- Anchors a payload plate in the T-slot of an aluminium carriage.
- Heights are from the slot's floor.
- Slot: 17.8 mm wide inside; lips from 5.5 to 9 mm up, leaving a 10.5 mm mouth with 0.4 mm rounded edges.
- Two M8 screws, 18 mm apart along the slot, each tightened to about 17 kN.
- The lips are 6061-T6 with a yield of 240 MPa.
- The nut slides in from the slot's end and along to its place.
- 2,000 a year.

The soft lips decide the size, not the nut. Two M8 screws pull with 34 kN. At 36 mm long and 16.4 mm wide, the nut bears on 2 x 2.55 x 36 = 184 mm² of lip, which gives 185 MPa against 240. One nut for both screws also keeps them at their spacing.

The shoulders are 5 mm high, so the nut slides freely under lips at 5.5 mm. A 10 mm neck stands up into the mouth, centres the nut under the lips and brings the thread to 7.3 mm. When the screws draw the nut up, its top is still 1.2 mm below the carriage's face, so the payload plate clamps on the carriage and not on the nut.

It is milled from flat bar of free-cutting steel, tapped right through and zinc-plated.

CAD program (CadQuery, mm):

```python
"""Slot nut."""

import cadquery as cq

NUT_L, NUT_W, NUT_SHOULDER, NUT_NECK, NUT_H, NUT_HOLES = 36, 16.4, 5, 10, 7.3, 18

result = (
    cq.Workplane("XZ")
    .moveTo(-NUT_W / 2, 0)
    .lineTo(NUT_W / 2, 0)
    .lineTo(NUT_W / 2, NUT_SHOULDER)
    .lineTo(NUT_NECK / 2, NUT_SHOULDER)
    .lineTo(NUT_NECK / 2, NUT_H)
    .lineTo(-NUT_NECK / 2, NUT_H)
    .lineTo(-NUT_NECK / 2, NUT_SHOULDER)
    .lineTo(-NUT_W / 2, NUT_SHOULDER)
    .close()
    .extrude(NUT_L / 2, both=True)
    .faces(">Z")
    .workplane(origin=(0, 0, NUT_H))
    .pushPoints([(0, NUT_HOLES / 2), (0, -NUT_HOLES / 2)])
    .hole(8)
)
```
